Behind this hatch in a robotic mower's tail lie its batteries, which must stay dry when the mower is hosed down. It closes a mouth 161 mm wide and 74 mm high, centred 194.5 mm above the ground, by pressing a 198 × 84 × 3 mm foam sheet down to 1.9 mm against the mouth's narrow rim; four 4.2 mm screws stand 91 mm either side of the middle, 162 and 222 mm above the ground, in bosses that stop the hatch at that gap. Up to two packs, each 78 mm wide and 73 mm high, stand in the mouth with their ends flush with its rim, so the foam bears on them too. The owner unscrews it and pulls it off by hand to change a pack, there is room from 147 to 238 mm above the ground and 334 mm between the rear tyres, and 10,000 are needed a year.

Even pressure on the foam decides this part. The screws are 182 mm apart across the mouth, and a flat plate would bow between them and open the long sides of the seal.

I mould it in glass-filled polypropylene as a 3 mm plate with a 2.2 mm rim standing 13 mm proud. Two ribs of the same depth run across it near the mouth's upper and lower edges. The plate is 218 × 88 mm and covers the whole foam sheet.

A trapezoidal cup, 11 mm deep, gives the fingers a hold. The screws pass through 4.6 mm holes and draw the plate onto the bosses, so the squeeze of 37% beside them doesn't depend on how hard they are driven. All walls stand outward, so the tool opens straight, without slides.

With a whole foam sheet, the long sides miss that squeeze when both packs are in. Soft closed-cell foam pushes back with some 0.05 MPa: 68 N on the rim's 1,360 mm², but 580 N with the 10,300 mm² of the packs' ends, less their finger slots. Over 182 mm, with a section of 7,050 mm⁴ and 3,000 MPa under lasting load, the hatch bows by 0.9 mm until the foam, which eases in the middle but hardly near the screws, balances it, and leaves 0.2 mm of squeeze in the middle, or 8%. So I ask the foam sheet's designer for a window of 152 × 66 mm, centred on the mouth: some 4 mm of foam still holds the packs by their edges, the load falls to 150 N, and the middle keeps 0.7 mm, or 24%. The hatch's face stays flat behind the window, and the model below holds the foam only as a gap of 1.9 mm.

The part in OpenSCAD (millimetres):

```openscad
// Hatch, where it stands in the mower: x across from the middle, y to the rear from the front axle, z up from the ground.

$fn = 96;

WALL = 3;
THIN = 2.5;
DRAFT = 1;
BIG_HOLE = 4.6;
WELL_FLOOR = 147;
BATTERY = [78, 175, 73];
BATTERY_Z = 158;
BATTERY_FRONT = 539;
HATCH_Y = BATTERY_FRONT + BATTERY[1];
HATCH_SCREWS = [[91, 162], [91, 222]];
GASKET = 1.9;
HATCH_DEPTH = 16;
RIB_DRAFT = 0.6;
LOW_RIB = 5.8;  // height of the low ribs' tips

eps = 0.01;
skin = 0.001;  // thickness of the end slices that a hull joins

line = [[-80, 174], [-50, 174], [-32, 196], [32, 196], [50, 174], [80, 174]];


// A convex outline with corners of radius r, drawn in by inset.
module outline(r, inset) {
    offset(r = r - inset) offset(delta = -r) children();
}

// A convex outline at height z0, extruded to z1; it narrows on the way by the draft.
module prism(z0, z1, r = 0, draft = 0) {
    inset = abs(z1 - z0) * tan(draft);
    hull() {
        translate([0, 0, min(z0, z1)])
            linear_extrude(skin) outline(r, z0 < z1 ? 0 : inset) children();
        translate([0, 0, max(z0, z1) - skin])
            linear_extrude(skin) outline(r, z0 < z1 ? inset : 0) children();
    }
}

// A rib across the middle at z, t thick at its root.
module rib(half_length, z, tip, t) {
    prism(WALL - eps, tip, draft = RIB_DRAFT)
        translate([0, z]) square([2 * half_length, t], center = true);
}

module frame(g, z0, z1) {
    prism(z0, z1, 8 - g, DRAFT)
        translate([-109 + g, WELL_FLOOR + 1 + g])
            square([218 - 2 * g, 236 - WELL_FLOOR - 1 - 2 * g]);
}

module handle(g, z0, z1) {
    prism(z0, z1, 2 + g, DRAFT)
        polygon([
            [-16 - g, 206 - g], [16 + g, 206 - g],
            [28 + 2 * g, 220 + g], [-28 - 2 * g, 220 + g]
        ]);
}

// Drawn in x, z; heights go to the rear from the gasket.
module hatch() {
    difference() {
        union() {
            difference() {
                frame(0, 0, HATCH_DEPTH);
                frame(2.2, HATCH_DEPTH + eps, WALL);
            }
            // they keep the seal's long sides shut
            for (z = [BATTERY_Z - 2, BATTERY_Z + BATTERY[2] - 3.5])
                rib(84, z, HATCH_DEPTH, THIN);
            translate([0, 0, WALL - eps])
                linear_extrude(LOW_RIB - WALL + eps)
                    polygon([
                        each line,
                        for (i = [len(line) - 1 : -1 : 0]) line[i] + [0, 3]
                    ]);
            rib(50, 164, LOW_RIB, 3);
            handle(THIN, WALL - eps, HATCH_DEPTH - 2);
        }
        handle(0, HATCH_DEPTH - 2 + eps, WALL);
        for (at = HATCH_SCREWS, s = [1, -1])
            translate([s * at[0], at[1], -eps])
                cylinder(d = BIG_HOLE, h = WALL + 2 * eps);
    }
}

translate([0, HATCH_Y + GASKET, 0])
    mirror([0, 1, -1])  // swaps y and z
        hatch();
```
